This lid closes the housing of a mower's blade motor and lets its cable out, watertight. Sizes in mm from the motor's axis, z up, x forward.

- Housing rim at z = 94: 68 bore, flat face out to radius 41.5 with a 2 mm O-ring of 72 inside diameter in its groove. M3 threads, 9 deep, at radius 44, at 60, 180 and 300 degrees.
- Inside, the motor's cable socket rises to z = 110.5 at x = -22 to -14.
- Overhead, a fixed roof comes down to z = 120 at the top of the housing's travel.
- The cable must leave forward, above a link whose top edge is at z = 90.
- Cable gland: M12, 7 mm of thread below its seat, nut 5 high and 18 across flats. Nobody can hold the nut once the lid is on.
- Rain, vibration, warm motor.
- Quantity: 30,000 a year.

Height is tight: 9.5 mm between the motor's socket and the roof above. I bring the dome to z = 118.5 with a 3 mm top, which leaves 5 mm over the socket and 1.5 mm under the roof.

The front of the dome is cut flat for the gland, centred at z = 106. The gland has 7 mm of thread and its nut takes 5, so the wall there is 2 mm. The inner ceiling is 0.5 mm above the nut's upper flat, so the nut can't turn and the gland is tightened from outside with one spanner. The ceiling's edge has a radius of only 0.3 mm, so that the nut sits flat: a radius of 1.5 mm between ceiling and front wall would catch its upper edge and hold it 0.3 mm off the wall.

A 3 mm flange presses the O-ring evenly, with lobes for the three screws. A 67.6 mm plug, 2 mm deep, centres it in the bore.

PP with 30% glass doesn't take up water and stays stiff on a warm motor. It is injection moulded with the gate in the middle of the top. The gland's hole faces sideways and needs the only slide.

The model, in build123d:

```python
"""Cup cap."""

import math
from functools import cache
from build123d import *

DRAFT = 1
SMALL_BOSS = 6.4
SMALL_CLEAR = 3.2
PORT = 12
CUP_BORE = 68
CUP_RIM = 94
CUP_FLANGE_R = 41.5
CAP_TOP = 118.5
CAP_T = 3
CAP_SCREWS_R = 44
GLAND_X = 27
GLAND_Z = 106
GLAND_WALL = 2
UP = (Align.CENTER, Align.CENTER, Align.MIN)
CUTS = Mode.SUBTRACT


def tan(degrees):
    return math.tan(math.radians(degrees))


def post(d, z0, z1, draft=DRAFT, mode=Mode.ADD):
    """A round boss or hole, d across at z0, that narrows by its draft toward z1."""
    radii = (d / 2, d / 2 - abs(z1 - z0) * tan(draft))[:: 1 if z1 > z0 else -1]
    with Locations((0, 0, min(z0, z1))):
        Cone(*radii, abs(z1 - z0), align=UP, mode=mode) if draft else Cylinder(d / 2, abs(z1 - z0), align=UP, mode=mode)


def bore(d, z0, z1):
    post(d, z0, z1, 0, CUTS)


def prism(sketch, z0, z1, draft=DRAFT, mode=Mode.ADD, plane=Plane.XY):
    """The sketch at z0 over the plane, extruded to z1 and narrowing by its draft."""
    way = plane.z_dir * math.copysign(1, z1 - z0)
    solid = Solid.extrude(plane.offset(z0) * sketch, way * abs(z1 - z0))
    if draft:
        sides = [face for face in solid.faces() if abs(face.normal_at().dot(way)) < 0.5]
        solid = solid.draft(sides, Plane(plane.offset(z0).origin, z_dir=way), draft)
    add(solid, mode=mode)


def polygon(points, radius=0):
    area = sum(a[0] * b[1] - a[1] * b[0] for a, b in zip(points, [*points[1:], points[0]]))
    face = Face(Wire.make_polygon(points if area > 0 else points[::-1]))
    return face.fillet_2d(radius, face.vertices()) if radius else face


def oblong(length, width, radius=0, x=0, y=0):
    return polygon([(x + i * length / 2, y + k * width / 2) for i, k in ((1, 1), (-1, 1), (-1, -1), (1, -1))], radius)


def disc(d, x=0, y=0):
    return Pos(x, y) * Face(Wire.make_circle(d / 2))


def cap_flange(z0, z1):
    post(2 * CUP_FLANGE_R, z0, z1)
    with PolarLocations(CAP_SCREWS_R, 3, 60):
        prism(oblong(12, SMALL_BOSS + 0.6, SMALL_BOSS / 2, x=-2.5), z0, z1)


GLAND = Pos(GLAND_X, 0, GLAND_Z) * Rot(0, 90 - DRAFT, 0)


def cap_dome(d, wall, top):
    """The cap's dome, flat in front for the gland."""
    with BuildPart() as dome:
        post(d, CUP_RIM, top, 3)
        split(bisect_by=Plane(GLAND).offset(-wall), keep=Keep.BOTTOM)
        fillet(dome.edges().group_by(Axis.Z)[-1], 0.3 if wall else 4)  # small inside, so that the gland's nut sits flat on the wall
    return dome.part


@cache
def make_cup_cap():
    """The cable leaves forward, over the link; the dome's ceiling keeps the gland's nut from turning."""
    pilot = CUP_BORE - 0.4
    with BuildPart() as cap:
        cap_flange(CUP_RIM, CUP_RIM + CAP_T)
        post(pilot, CUP_RIM, CUP_RIM - 2, 5)
        add(cap_dome(pilot + 1, 0, CAP_TOP))
        post(pilot - 4.6, CUP_RIM, CUP_RIM - 2, -3, CUTS)
        add(cap_dome(pilot - 4.6, GLAND_WALL, CAP_TOP - CAP_T), mode=CUTS)
        with PolarLocations(CAP_SCREWS_R, 3, 60):
            bore(SMALL_CLEAR, CUP_RIM, CUP_RIM + CAP_T)
        prism(disc(PORT + 0.3, 0, GLAND_Z), GLAND_X - GLAND_WALL - 1, GLAND_X + 1, 0, CUTS, Plane.YZ)
    return cap.part


result = make_cup_cap()
```
